This is the small rear wheel of a walk-behind lawn machine, two per machine, 120,000 a year. When the user tips the machine back to turn, each one carries 146 N.

Take the inner face of the chassis ear as datum and measure toward the middle of the machine. A fixed nylon stub sticks out of the ear, 11.2 mm in diameter at the face and tapering by 0.6° a side to 10.8 mm at 20 mm. There a 15 mm washer ends it and keeps the wheel on. The stub's axis is 50 mm above the ground. The chassis leaves a radius of 55 mm round it, and a moving flap passes 25 mm from the ear.

It rolls on turf and paving, in wet soil, sun and frost, and gets no grease.

The axle height sets the diameter at 100 mm. The wheel is 21 mm wide, which spreads the load on turf and stays 3.5 mm short of the flap.

It is injection moulded in impact-grade PP. A solid rim would sink and cool slowly, so the rim is a channel, open toward the middle of the machine, with a tread wall about 4 mm thick. A 3 mm web joins it to the hub, stiffened by six ribs 1.6 mm thick at their edges.

The hub is 19 mm long, which leaves 0.5 mm of play at the ear and 0.5 mm at the washer. Its bore tapers with the stub, so the clearance is about 0.18 mm a side at both ends. Pressure on the stub is 146 / (11 × 19) = 0.7 MPa, low enough to run dry. Twelve shallow grooves, 1.8 mm deep, form the tread.

The part in FreeCAD (millimetres):

```python
"""Rear wheel. It turns about z. Its face toward the middle of the machine is z = 0, 21.5 mm from the ear, and z runs toward the ear."""

from math import radians, tan
import FreeCAD as App
import Part
from FreeCAD import Vector

REAR_R = 50
REAR_W = 21
REAR_HUB = 2
GROOVES = 12
STUB_D = 11.5


def slope(angle):
    return tan(radians(angle))


DRAFT = slope(0.6)


def prism(points, direction):
    return Part.Face(Part.makePolygon(points + points[:1])).extrude(direction)


def tread(r, width, groove):
    bottom = width * 0.16
    slot = prism([
        Vector(-groove / 2, 1.8, bottom),
        Vector(groove / 2, 1.8, bottom),
        Vector(groove / 2 + 0.6, 1.8, width + 2),
        Vector(-groove / 2 - 0.6, 1.8, width + 2),
    ], Vector(0, -4.8, 0))
    corners = [
        e for e in slot.Edges
        if all(abs(v.Z - bottom) < 1e-4 for v in e.Vertexes)
        and abs(e.Vertexes[0].Y - e.Vertexes[1].Y) > 1
    ]
    slot = slot.makeFillet(groove * 0.47, corners)
    slot = slot.rotated(Vector(0, 0, 0), Vector(1, 0, 0), -1).translated(Vector(0, -r, 0))
    return [slot.rotated(Vector(0, 0, 0), Vector(0, 0, 1), 360 * k / GROOVES) for k in range(GROOVES)]


def spokes(count, r0, r1, z0, z1):
    foot = 0.8 + (z1 - z0) * slope(0.5)
    spoke = prism([
        Vector(r0, -foot, z0),
        Vector(r0, foot, z0),
        Vector(r0, 0.8, z1),
        Vector(r0, -0.8, z1),
    ], Vector(r1 - r0, 0, 0))
    return [spoke.rotated(Vector(0, 0, 0), Vector(0, 0, 1), 360 * (k + 0.5) / count) for k in range(count)]


r, w, hub, web = REAR_R, REAR_W, STUB_D / 2 + 0.02, REAR_HUB

profile = Part.makePolygon([Vector(x, 0, z) for x, z in [
    (hub - (w - web) * DRAFT, web),
    (r - 13, web),
    (r - 11, w - 3),
    (r - 4.2, w - 3),
    (r - 3.8, 0),
    (r, 0),
    (r - 0.45, w),
    (r - 13.5, w),
    (r - 15.5, web + 3),
    (hub + 3.3, web + 3),
    (hub + 3, w),
    (hub, w),
    (hub - (w - web) * DRAFT, web),
]])
wheel = Part.Face(profile).revolve(Vector(0, 0, 0), Vector(0, 0, 1), 360)
for x, z, radius in [
    (r - 4.2, w - 3, 1),
    (r - 0.45, w, 2),
    (r - 13.5, w, 1),
    (r - 15.5, web + 3, 1),
    (hub + 3.3, web + 3, 1),
]:
    corner = [
        e for e in wheel.Edges
        if isinstance(e.Curve, Part.Circle)
        and abs(e.Curve.Radius - x) < 1e-4
        and abs(e.Curve.Center.z - z) < 1e-4
    ]
    wheel = wheel.makeFillet(radius, corner)

for spoke in spokes(6, hub + 2, r - 14, web + 2, web + 12):
    wheel = wheel.fuse(spoke)
for slot in tread(r, w, 11):
    wheel = wheel.cut(slot)

result = wheel.removeSplitter()
Part.show(result)
```
